Two gears of a winch servo turn on a standing shaft; please design the shaft. Heights are in mm from the floor of its recess in a nylon deck.

The recess is 2.9 across and 0.4 deep. Below it a 1.75 hole runs 6.5 down through a boss. The shaft must never turn or lift. The lower gear has a 1.09 bore, chamfered 0.1 at its underside, and must be carried with its underside at 2.0, end play about 0.05; it ends at 6.2. The upper gear has a blind 1.09 bore from 6.3 to 10.2. When a spool is pushed on, the upper gear must not land on the lower one. A wheel 9.86 across passes from 0.75 to 1.55, its axis 6.0 away.

At stall the teeth bend the shaft by 83 N mm just above the lower gear's support, and a side pull on the upper gear can add to it. Greased, damp air. Yearly need: 100,000.

At 1.05 mm diameter, 83 N mm makes 83 / (π x 1.05³ / 32) = 730 MPa. Annealed steel would bend, so the shaft is 420 stainless, hardened; the side pull on top of that is to be tested. It is headed from wire: the nose is extruded and the flange upset, which wastes little metal at this volume. The running face is ground and leaves 0.04 mm of play in the bores.

The tail is 1.8 mm across and 6.5 long. It is knurled and grips the 1.75 mm hole. A 2.6 x 0.4 mm flange fills the recess in height and takes the axial push.

A 1.8 mm collar ends at 1.95 and carries the lower gear. It clears the passing wheel by 6.0 - 4.93 - 0.9 = 0.17 mm. A 0.1 mm fillet eases the step where bending is highest.

The tip stands at 10.15, so the upper gear lands on it after 0.05 mm, while the gap to the lower gear is still open.

The model, in FreeCAD:

```python
"""Output shaft. Pressed into the deck's boss; the lower gear lies on its collar, and its tip takes the push on the upper gear.
The solid's z = 0 is the recess floor; DECK_TOP and the names ending in _Z count from the case's base, 14.8 lower."""

import FreeCAD as App
import Part
from FreeCAD import Vector

PIN_CHAMFER = 0.15
BORE_CHAMFER = 0.1
DECK_TOP = 15.2

STAGE_1_FACE = 0.8
STAGE_2_FACE = 1.2
STAGE_3_FACE = 2.2
DECK_GAP, FIRST_GAP, SECOND_GAP, THIRD_GAP = 0.35, 0.45, 0.55, 0.35  # over the deck and over each wheel
END_PLAY = 0.05
FIRST_Z = DECK_TOP + DECK_GAP  # underside of each wheel
SECOND_Z = FIRST_Z + STAGE_1_FACE + FIRST_GAP
THIRD_Z = SECOND_Z + STAGE_2_FACE + SECOND_GAP
OUTPUT_Z = THIRD_Z + STAGE_3_FACE + THIRD_GAP
OUTPUT_BORE_DEPTH = 3.9
SHAFT_D = 1.05
TAIL_D = 1.8
TAIL_L = 6.5
FLANGE_D, FLANGE_T = 2.6, 0.4  # sunk in the deck, which so takes the push of the spool
FLANGE_Z = DECK_TOP - FLANGE_T
COLLAR_H = SECOND_Z - END_PLAY - FLANGE_Z
SHAFT_NOSE = OUTPUT_Z + OUTPUT_BORE_DEPTH - END_PLAY - FLANGE_Z - COLLAR_H


def round_edges(part, z, diameter):
    """The circular edges within 0.1 of that diameter, at height z."""
    return [e for e in part.Edges if isinstance(e.Curve, Part.Circle)
            and abs(e.Curve.Center.z - z) < 1e-3 and abs(2 * e.Curve.Radius - diameter) < 0.1]


tail = Part.makeCylinder(TAIL_D / 2, TAIL_L + COLLAR_H, Vector(0, 0, -TAIL_L))
flange = Part.makeCylinder(FLANGE_D / 2, FLANGE_T)
pin = Part.makeCylinder(SHAFT_D / 2, COLLAR_H + SHAFT_NOSE)
shaft = tail.multiFuse([flange, pin]).removeSplitter()
shaft = shaft.makeChamfer(PIN_CHAMFER, round_edges(shaft, -TAIL_L, TAIL_D) + round_edges(shaft, COLLAR_H + SHAFT_NOSE, SHAFT_D))
shaft = shaft.makeFillet(BORE_CHAMFER, round_edges(shaft, COLLAR_H, SHAFT_D))

result = shaft
Part.show(result)
```
